Inside the handle of a spray valve, one piece carries the water from hose to valve and takes the hand's load. Lengths run from its front end.

- Valve nipple: M18 × 1 male over the first 9.5 mm; a shoulder 16.8 mm across at 13 mm; then a 13.3 mm spigot to 20.5 mm with an O-ring that needs a 13.4 mm bore.
- A plastic grip is moulded round the piece from 0.5 to 133.5 mm. It must not slide off.
- Hose: female 1/2-14 NPSM swivel nut with a flat seat, done up by hand. Its seal, a 14 × 1.5 mm O-ring, must stay in place when the hose is off.
- A 150 N squeeze bends the piece with up to 5.6 N·m, 26 mm from the front.
- 8.6 bar, 82 °C; 20,000 a year.

Threads at both ends and a bending load call for metal: C360 brass bar, turned and chromed, 146 mm long with a 13 mm bore.

The front is tapped M18 × 1 and ends in a ledge at 13 mm that screws hard against the nipple's shoulder. Behind it a 13.4 mm bore with a tapered lead-in takes the O-ring, so sealing does not depend on torque.

Between 22 mm ends the outside drops to 18.2 mm, with sloping shoulders that trap the grip. The wall there is 2.6 mm and the section modulus 438 mm³, so 5.6 N·m gives 13 MPa. The waist is plain and holds the grip against turning only by shrinkage, which needs a test.

The hose thread has a relief behind it. Its end face has a recess 1.2 mm deep that squeezes the O-ring by a fifth. The recess widens from 16.2 to 17.2 mm, and that lip keeps the 17 mm ring in.

The model, in FreeCAD:

```python
"""Water tube."""

import FreeCAD as App
import Part
from FreeCAD import Vector

HOSE_THREAD = (20.9, 1.814, 19)  # 1/2-14 NPSM
NIPPLE_THREAD = (18, 1, 17)  # M18 x 1
GLAND = 1.2
BREAK = 0.3  # a broken edge
LEAD_IN = 0.9
NIPPLE_GAP = 4
NIPPLE_STOP = 17
PILOT_BORE = 13.4
COLLAR_D = 26.5
TUBE_L, TUBE_SHOULDER, INLET_RELIEF_D, INLET_RELIEF_W = 146, 133.5, 18.3, 3
TUBE_D, TUBE_BORE, TUBE_WAIST, WAIST_FROM, WAIST_TO = 22, 13, 18.2, 19, 127
TUBE_TAP, PILOT_DEPTH, HOSE_LIP_D, HOSE_SEAL_D = 11, 22, 16.2, 17.2
INLET_GROOVE = (INLET_RELIEF_D, TUBE_SHOULDER, TUBE_SHOULDER + INLET_RELIEF_W)


def tip_of(d, z, chamfer):
    """Two corners (diameter, z): the chamfer on an end that looks to +z."""
    return [(d - 2 * chamfer, z), (d, z - chamfer)]


def foot_of(d, z, chamfer):
    """The same on an end that looks to -z."""
    return [(d, z + chamfer), (d - 2 * chamfer, z)]


TUBE_REAR = [*tip_of(HOSE_THREAD[0], TUBE_L, 1.2), (HOSE_THREAD[0], TUBE_SHOULDER), (TUBE_D, TUBE_SHOULDER)]
PILOT_SEAT = [(PILOT_BORE + LEAD_IN, NIPPLE_STOP - NIPPLE_GAP), (PILOT_BORE, NIPPLE_STOP - NIPPLE_GAP + 1.2), (PILOT_BORE, PILOT_DEPTH)]
HOSE_SEAT = [(HOSE_LIP_D, TUBE_L), (HOSE_SEAL_D, TUBE_L - GLAND)]
TUBE_MIDDLE = [(TUBE_D, WAIST_TO + 4), (TUBE_WAIST, WAIST_TO), (TUBE_WAIST, WAIST_FROM + 4), (TUBE_D, WAIST_FROM)]


def spun(corners, bore=0):
    """An outline of (diameter, z) turned about Z."""
    start = (bore, corners[0][1])
    closed = [start, *corners, (bore, corners[-1][1]), start]
    outline = Part.makePolygon([Vector(d / 2, 0, z) for d, z in closed])
    return Part.Face(outline).revolve(Vector(0, 0, 0), Vector(0, 0, 1), 360)


def groove(root, z0, z1):
    return spun([(2 * COLLAR_D, z0), (2 * COLLAR_D, z1)], bore=root)


def socket(thread, tapped, drilled):
    """A tapped hole from z = 0 up, with a flat floor."""
    major, _, core = thread
    return spun([(major, 0), (major, tapped), (core, tapped), (core, drilled)])


tube = (
    spun([*TUBE_REAR, *TUBE_MIDDLE, *foot_of(TUBE_D, 0, BREAK)], TUBE_BORE)
    .cut(groove(*INLET_GROOVE))
    .cut(socket(NIPPLE_THREAD, TUBE_TAP, NIPPLE_STOP - NIPPLE_GAP))
    .cut(spun(PILOT_SEAT))
    .cut(spun(HOSE_SEAT))  # half dovetail: its lip keeps the hose's O-ring in
    .removeSplitter()
)

result = tube
Part.show(result)
```
